- Foot of a rotating outdoor antenna head; it joins the fixed spindle to a stand and houses the cable sockets. 100 a year.
- Datum: centre of the underside.
- Below: flat plate with four M8 threads on a 120.65 mm square; 16 mm washers.
- Above: spindle foot, 90 mm across, its underside at height 58. It has six M8 threads on radius 36 and a 6 mm dowel on the same radius, midway between two of them. An O-ring round the foot, 2 to 4 mm above its underside, keeps rain out of the joint. Cables pass a central 34 mm hole.
- A turning neck, 132 mm across, starts at height 65.
- Sockets: two network receptacles on one side (21.6 mm body, M3 screws on a 25 mm square, 36 mm deep with plug); two 5/8-24 coaxial; three M16 × 1.5. The last five reach 24 mm in with their plugs.
- Plugs are fitted from below, then closed in against rain. Nothing may stand below the underside.
- Load: 1,150 N down, 125 N m tilting, 80 N m twisting.

The sockets need a dry room with access from below, and the spindle needs a stiff roof over it. I mill both from one 6061 block, so there is no joint between them to leak.

- The room is 104 mm square and 46 high. That leaves 16 mm side walls, enough for 11 mm of socket thread, and a 17 mm roof.
- A 5 mm deep seat of 90.06 mm centres the spindle and covers its O-ring; 12 mm of roof remains under it for the screws.
- The flange is 146 mm square and 12 thick. Tilting towards a corner puts about 125 / 0.171 = 730 N on one bolt, which is little.
- The block above is 136 mm square. Its corners are notched by 18 mm so that washers and a key reach the bolts from above.
- The underside has a 3.5 mm recess for a lid and a deeper 4 mm wide bed for a gasket, so the base still sits flat.
- At 63 mm high it clears the turning neck by 2 mm.

The model, in build123d:

```python
"""Base."""

import math
from collections import namedtuple
from build123d import *

PITCH = {3: 0.5, 4: 0.7, 5: 0.8, 6: 1, 6.35: 1.27, 8: 1.25, 10: 1.5}  # 6.35 is 1/4-20 UNC
CORE = {3: 2.5, 4: 3.3, 5: 4.2, 6: 5, 6.35: 5.1, 8: 6.8, 10: 8.5}
CLEAR = {3: 3.4, 4: 4.5, 5: 5.5, 6: 6.6, 8: 9, 10: 11}
DRILL_POINT = 140
RUN_OUT = 2.5  # pitches drilled below a blind thread
LEAD = 0.5  # lead-in on spigots, bores and shaft ends
FIT = 0.02  # interference of a press fit, and play of a slip fit
PILOT_PLAY = 0.06
DOWEL_D = 6
Tap = namedtuple("Tap", "m depth blind", defaults=[True])
END_SIZE = 146
END_T = 12
END_CORNER = 12
BASE_BOLT_PITCH, BASE_BOLT_TAP = 120.65, Tap(8, END_T, False)
BASE_H, BASE_FLANGE, BASE_BLOCK, BASE_NOTCH, BASE_NOTCH_R = 63, 12, 136, 18, 10
BASE_ROOM, BASE_ROOM_R, BASE_ROOM_H, BASE_SEAT = 104, 24, 46, 5
LID_SIZE, LID_R, LID_T, LID_SUNK, LID_SCREW, LID_TAP = 116, 10, 3, 0.5, 51, Tap(3, 7.5)
BED_W = 4  # width of the gasket's bed
GASKET_FITTED = 1
COVER_GAP = 0.3
PORT_Z = 29
RJ_PORTS = [-32, 8]
RJ_HOLE = 22
RJ_SCREW_PITCH = 25
RJ_TAP = Tap(3, 8)
Port = namedtuple("Port", "m pitch core")
COAX_PORT = Port(15.875, 1.058, 15)
SIGNAL_PORT = Port(16, 1.5, 14.5)
PORT_PITCH = 28
PORT_TAP_DEEP = 11
SPINDLE_FOOT = 90
SPINDLE_BORE = 34
SPINDLE_SCREW_R, SPINDLE_TAP = 36, Tap(8, 13.5)


def polar(radius, angle):
    return radius * math.cos(math.radians(angle)), radius * math.sin(math.radians(angle))


def ring_of(radius, count, start=0):
    return [polar(radius, start + 360 * k / count) for k in range(count)]


def square_of(pitch):
    return [(s * pitch / 2, t * pitch / 2) for s, t in ((1, 1), (-1, 1), (-1, -1), (1, -1))]


def about(centre, angle, points):
    """Points of a part that stands at centre and is turned by angle."""
    c, s = polar(1, angle)
    return [(centre[0] + c * x - s * y, centre[1] + s * x + c * y) for x, y in points]


def over(points, z):
    """Places on a face that looks up."""
    return [Pos(x, y, z) for x, y in points]


def under(points, z):
    """Places on a face that looks down."""
    return [Pos(x, y, z) * Rot(180, 0, 0) for x, y in points]


def facing(point, normal):
    return Location(Plane(origin=point, z_dir=normal))


def point_of(d):
    """Length of a drill's point."""
    return d / 2 / math.tan(math.radians(DRILL_POINT / 2))


def drilled_depth(tap):
    return round(tap.depth + RUN_OUT * PITCH[tap.m], 1)


class SteppedHole(BasePartObject):
    """A hole from its (diameter, depth) corners, sunk into the face at each place."""

    def __init__(self, *corners):
        points = [(0, 0, 0), *[(d / 2, 0, -depth) for d, depth in corners]] + [(0, 0, -corners[-1][1])] * (corners[-1][0] > 0)
        super().__init__(Solid.revolve(Face(Wire.make_polygon(points)), 360, Axis.Z), mode=Mode.SUBTRACT)


def through_hole(d, depth):
    SteppedHole((d, 0), (d, depth))


def tapped_hole(tap):
    core, deep = CORE[tap.m], drilled_depth(tap)
    SteppedHole((tap.m, 0), (tap.m, tap.depth), *[(core, tap.depth), (core, deep), (0, deep + point_of(core))] * tap.blind)


def led_in_bore(d, depth, *floor):
    SteppedHole((d + 2 * LEAD, 0), (d, LEAD), (d, depth), *floor)


def rounded_outline(corners):
    """A face from its corners (x, y, radius)."""
    with BuildSketch() as outline:
        area = sum(a[0] * b[1] - b[0] * a[1] for a, b in zip(corners, corners[1:] + corners[:1]))
        Polygon(*[c[:2] for c in corners][::1 if area > 0 else -1], align=None)
        for x, y, radius in corners:
            if radius:
                fillet(outline.vertices().sort_by_distance((x, y, 0))[0], radius)
    return outline.sketch


def rounded_box(x, y, width, height, radius):
    with BuildSketch() as outline:
        with Locations((x, y)):
            RectangleRounded(width, height, radius)
    return outline.sketch


def end_outline():
    return rounded_box(0, 0, END_SIZE, END_SIZE, END_CORNER)


def base_block_outline():
    far, near = BASE_BLOCK / 2, BASE_BLOCK / 2 - BASE_NOTCH
    return rounded_outline([(*p, r) for a in range(0, 360, 90) for p, r in zip(about((0, 0), a, [(far, near), (near, near), (near, far)]), (2, BASE_NOTCH_R, 2))])


def lid_outline(gap=0):
    return rounded_box(0, 0, LID_SIZE + 2 * gap, LID_SIZE + 2 * gap, LID_R + gap)


def base_room_outline(more=0):
    return rounded_box(0, 0, BASE_ROOM + 2 * more, BASE_ROOM + 2 * more, BASE_ROOM_R + more)


LID_SCREWS, LID_SEAT = square_of(2 * LID_SCREW), LID_SUNK + LID_T
SPINDLE_SCREWS, SPINDLE_DOWEL = ring_of(SPINDLE_SCREW_R, 6), polar(SPINDLE_SCREW_R, 90)
BASE_WALL = (BASE_BLOCK - BASE_ROOM) / 2
RJ_PLACES = [Location(Plane((x, -BASE_BLOCK / 2, PORT_Z), (1, 0, 0), (0, -1, 0))) for x in RJ_PORTS]
COAX_PLACES = [facing((s * PORT_PITCH / 2, BASE_BLOCK / 2, PORT_Z), (0, 1, 0)) for s in (1, -1)]
SIGNAL_PLACES = [facing((s * BASE_BLOCK / 2, y, PORT_Z), (s, 0, 0)) for s, y in ((1, -PORT_PITCH / 2), (1, PORT_PITCH / 2), (-1, 0))]  # two on the +X side, one on the -X side

with BuildPart() as base:
    extrude(end_outline(), amount=BASE_FLANGE)
    extrude(base_block_outline(), amount=BASE_H)
    extrude(base_room_outline(), amount=BASE_ROOM_H, mode=Mode.SUBTRACT)
    extrude(lid_outline(COVER_GAP), amount=LID_SEAT, mode=Mode.SUBTRACT)
    extrude(base_room_outline(BED_W), amount=LID_SEAT + GASKET_FITTED, mode=Mode.SUBTRACT)
    with Locations((0, 0, BASE_H)):
        led_in_bore(SPINDLE_FOOT + PILOT_PLAY, BASE_SEAT, (SPINDLE_BORE, BASE_SEAT), (SPINDLE_BORE, BASE_H))
    with Locations(*over(SPINDLE_SCREWS, BASE_H)):
        through_hole(CLEAR[SPINDLE_TAP.m], BASE_H)
    with Locations((*SPINDLE_DOWEL, BASE_H)):
        through_hole(DOWEL_D + FIT, BASE_H)
    with Locations(*over(square_of(BASE_BOLT_PITCH), BASE_FLANGE)):
        through_hole(CLEAR[BASE_BOLT_TAP.m], BASE_FLANGE)
    with Locations(*under(LID_SCREWS, LID_SEAT)):
        tapped_hole(LID_TAP)
    with Locations(*RJ_PLACES):
        through_hole(RJ_HOLE, 2 * BASE_WALL)
        with Locations(*square_of(RJ_SCREW_PITCH)):
            tapped_hole(RJ_TAP)
    for places, port in ((COAX_PLACES, COAX_PORT), (SIGNAL_PLACES, SIGNAL_PORT)):
        with Locations(*places):
            SteppedHole((port.m, 0), (port.m, PORT_TAP_DEEP), (port.core, PORT_TAP_DEEP), (port.core, 2 * BASE_WALL))

result = base.part
```
